A site may limit how far a robot turns on its base by bolting blocks to the base. Something on the turret has to hit them; please design that piece.

Heights are from the base's mounting face and radii from the turning axis. The turret's machined underside is at 262 mm. Where the piece can go, under the shoulder casting, it offers a face 70 mm wide, centred 21 mm to the left, with iron deep enough for threads 23 mm long. The blocks stand on seats at 158 mm, between 205 and 235 mm out; the base around them rises to 160 mm. The base drum and reducer inside the track reach a radius of 201 mm. The drive can push with 5,040 N m. 400 a year.

At a radius of 224 mm, 5,040 N m becomes a sideways push of 22.5 kN. If it lands at the very bottom of the dog, the lever to the turret is 96 mm and the moment 2.2 kN m.

A plain block 31.75 mm thick, 63.5 mm wide and 96 mm high takes that at about 116 MPa through its screw holes, which C45 bears well. Sawn flat bar needs only drilling and counterboring.

The block ends at 166 mm, 6 mm above the base, so it overlaps any useful stop. Its inner face, at 208 mm, passes the drum by about 7 mm.

Two M12 screws, 34 mm apart, enter from below. Their heads sit 36 mm up inside counterbores, which leaves a 60 mm grip. Tipping loads the far screw with about 41 kN. Their grip holds about 17 kN sideways, so a full push may shift the dog by the holes' clearance. Impact at full speed still needs a test.

CAD program (FreeCAD, mm):

```python
"""Stop dog."""

import FreeCAD as App
import Part
from FreeCAD import Vector

CLEARANCE = {3: 3.4, 4: 4.5, 5: 5.5, 6: 6.6, 8: 9, 10: 11, 12: 13.5, 16: 17.5, 20: 22}  # ISO 273
COUNTERBORE = {4: 8, 5: 10, 6: 11, 8: 15, 10: 18, 12: 20, 16: 26, 20: 34}


def drilled(face, spots, d, depth):
    return [Part.makeCylinder(d / 2, depth, Vector(x, y, face)) for x, y in spots]


def clear(face, spots, thread, depth):
    """Clearance holes, from the face that the screws' heads bear on."""
    return drilled(face, spots, CLEARANCE[thread], depth)


def sunk(face, spots, thread, depth):
    """Counterbores or spot faces over clearance holes."""
    return drilled(face - depth, spots, COUNTERBORE[thread], depth)


TURRET_FACE = 262
CHEEK = (-20, 62)
DOG = (208, 239.75, 63.5, 96)  # from and to in x, width, height; it meets the stop blocks of a site that narrows the range of J1
DOG_Y = sum(CHEEK) / 2
DOG_SPOTS = [(224, DOG_Y - 17), (224, DOG_Y + 17)]
DOG_HOLES = clear(TURRET_FACE - 60, DOG_SPOTS, 12, 60)
DOG_CUTS = sunk(TURRET_FACE - 60, DOG_SPOTS, 12, DOG[3] - 60) + DOG_HOLES

dog = Part.makeBox(DOG[1] - DOG[0], DOG[2], DOG[3], Vector(DOG[0], DOG_Y - DOG[2] / 2, TURRET_FACE - DOG[3]))
dog = dog.cut(DOG_CUTS).removeSplitter()

result = dog
Part.show(result)
```
